A dryer's controller must know that the rotor has stopped, and that it stands upright, before it frees the door. Two light barriers read this part on the motor's tail shaft.

- The shaft is 14 thick with a flat 6 from its axis. With the rotor upright, the flat faces left, seen from the shaft's end. It stands 0.8 out of a hub's end face and has an M5 thread in its end; a 20 mm washer clamps the part against the hub.
- With the rotor upright, one beam passes 24.4 straight below the axis. It must be open only within ±9° of upright.
- The other beam passes 30.2 from the axis, 36° to one side, and counts.
- Pulses absent for 1.5 s must mean less than 2 rpm.
- The barriers' slots are 5 wide and end 33.9 below the axis.
- Up to 2,600 rpm; 300 a year.

Counting sets the pattern. For 2 rpm in 1.5 s I need at least 20 slots. I take 30, so silence means under 1.4 rpm, while top speed gives only 1,300 pulses a second.

The disc is 64 across, which leaves 1.9 to the bottom of the barriers. Its slots are open at the rim, 4 deep and 3 wide, so the counting beam at 30.2 crosses their middle. The index hole is 4 wide at 24.4, inside the slots, and so opens for ±4.7°. The bore has 0.1 of play all round and at its flat, which can add about 3.5° if the disc sits off centre.

I cut it by laser from 1 mm 304 sheet; all its features but one mark are in the outline. The thickness matters: the shaft stands out 0.8, so the washer bears on the disc and not on the shaft's end. In a 5 mm barrier slot it has 2 on each side.

The disc also goes on turned over. The index hole is then 180° out, and opens with the rotor upside down. So the laser engraves "OUT", 4 high and 0.1 deep, on the washer's side, in the same run as it cuts the outline. The mark stands 14 to 18 above the axis, between the washer, which ends at 10, and the index hole's circle, which begins at 22.4. It stays in sight when the disc is clamped: a fitter who can't read it has the disc the wrong way round.

CAD program (CadQuery, mm):

```python
"""Tachometer disc, as it stands with the rotor upright: y is up, and z = 0 is the washer's side."""

import cadquery as cq

TAIL_D = 14
TACHO_D, TACHO_T, TACHO_SLOTS, TACHO_SLOT, INDEX_D = 64, 1, 30, (4, 3), 4
TACHO_LEDGE_Y = -46
STANDOFF_H, BOARD_T, BEAM_H = 8, 1.6, 12
INDEX_R = -TACHO_LEDGE_Y - STANDOFF_H - BOARD_T - BEAM_H
MARK_Y, MARK_PITCH, MARK_DEPTH = 16, 4, 0.1

disc = (
    cq.Workplane("XY")
    .circle(TACHO_D / 2)
    .moveTo(0, -INDEX_R)
    .circle(INDEX_D / 2)
    .extrude(TACHO_T)
)

# fits the shaft's flat
flat = (
    cq.Workplane("XY")
    .center(TAIL_D / 2 + 1.1, 0)
    .rect(4, TAIL_D)
    .extrude(TACHO_T)
)
bore = cq.Workplane("XY").circle(TAIL_D / 2 + 0.1).extrude(TACHO_T).cut(flat)

slots = (
    cq.Workplane("XY")
    .polarArray(TACHO_D / 2, 0, 360, TACHO_SLOTS)
    .rect(2 * TACHO_SLOT[0], TACHO_SLOT[1])
    .extrude(TACHO_T)
)

# "OUT", engraved on the washer's side and read from there, so that the O lies at +x
letter_o = cq.Workplane("XY").center(MARK_PITCH, MARK_Y).rect(3, 4).rect(1.8, 2.8).extrude(MARK_DEPTH)
letter_u = (
    cq.Workplane("XY")
    .center(0, MARK_Y)
    .polyline([(-1.5, 2), (-1.5, -2), (1.5, -2), (1.5, 2), (0.9, 2), (0.9, -1.4), (-0.9, -1.4), (-0.9, 2)])
    .close()
    .extrude(MARK_DEPTH)
)
letter_t = (
    cq.Workplane("XY")
    .center(-MARK_PITCH, MARK_Y)
    .polyline([(-1.5, 2), (1.5, 2), (1.5, 1.4), (0.3, 1.4), (0.3, -2), (-0.3, -2), (-0.3, 1.4), (-1.5, 1.4)])
    .close()
    .extrude(MARK_DEPTH)
)

result = disc.cut(bore).cut(slots).cut(letter_o).cut(letter_u).cut(letter_t)
```
